A transformer core needs a yoke to close the flux path over its three legs once the coil is in place. Heights are from the joint plane, lengths from the middle.

- Legs below: the middle one from -20 to +20 mm, the outer ones from 40 to 60 mm each side, all 41 mm deep.
- The middle leg's 2.2 mWb peak flux divides equally to both sides. At most 1.45 T, with 96% sheet fill.
- It is welded to the outer legs on the end faces, across the sheets.
- It passes down between two plastic rails 41.9 mm apart.
- An earth screw in a 6.8 mm insulating sleeve passes through from front to rear, 50 mm left of the middle and 10 mm up.
- A 50 x 26 mm label is stuck on top.
- Sheets should come from the 20 x 120 mm openings that the leg sheets leave.
- Yearly need: 10,000.

Half of 2.2 mWb is 1.1 mWb. Over a 41 mm stack with 96% fill, 20 mm of height holds it at 1.4 T. That is also the width of the openings left by the leg sheets, so a 120 x 20 mm bar of M400-50A is stamped from what would be scrap.

The 41 mm depth matches the legs and leaves 0.9 mm between the rails. A groove 0.5 mm deep runs across each end face at the joint, and the weld lies in it.

The earth screw's hole is 7 mm, which clears the sleeve by 0.2 mm. A second one mirrors it at the right, so the stack has no wrong way round. The top corners are rounded to 1.5 mm. The top is plain and takes the label.

The model, in CadQuery:

```python
"""I stack."""

import cadquery as cq

CORE_L = 120
STACK = 41
CORE_HOLE = 7
I_CORNER = 1.5
LEG = CORE_L / 6
WELD_R, WELD_SINK = 4, 0.5

stack = (
    cq.Workplane("XZ")
    .center(0, LEG / 2)
    .rect(CORE_L, LEG)
    .extrude(STACK / 2, both=True)
    .edges("|Y and >Z")
    .fillet(I_CORNER)
)

holes = (
    cq.Workplane("XZ")
    .pushPoints([(-5 * LEG / 2, LEG / 2), (5 * LEG / 2, LEG / 2)])
    .circle(CORE_HOLE / 2)
    .extrude(STACK / 2, both=True)
)

# weld seams
weld_x = CORE_L / 2 + WELD_R - WELD_SINK
welds = (
    cq.Workplane("XZ")
    .pushPoints([(-weld_x, 0), (weld_x, 0)])
    .circle(WELD_R)
    .extrude(STACK / 2, both=True)
)

result = stack.cut(holes).cut(welds)
```
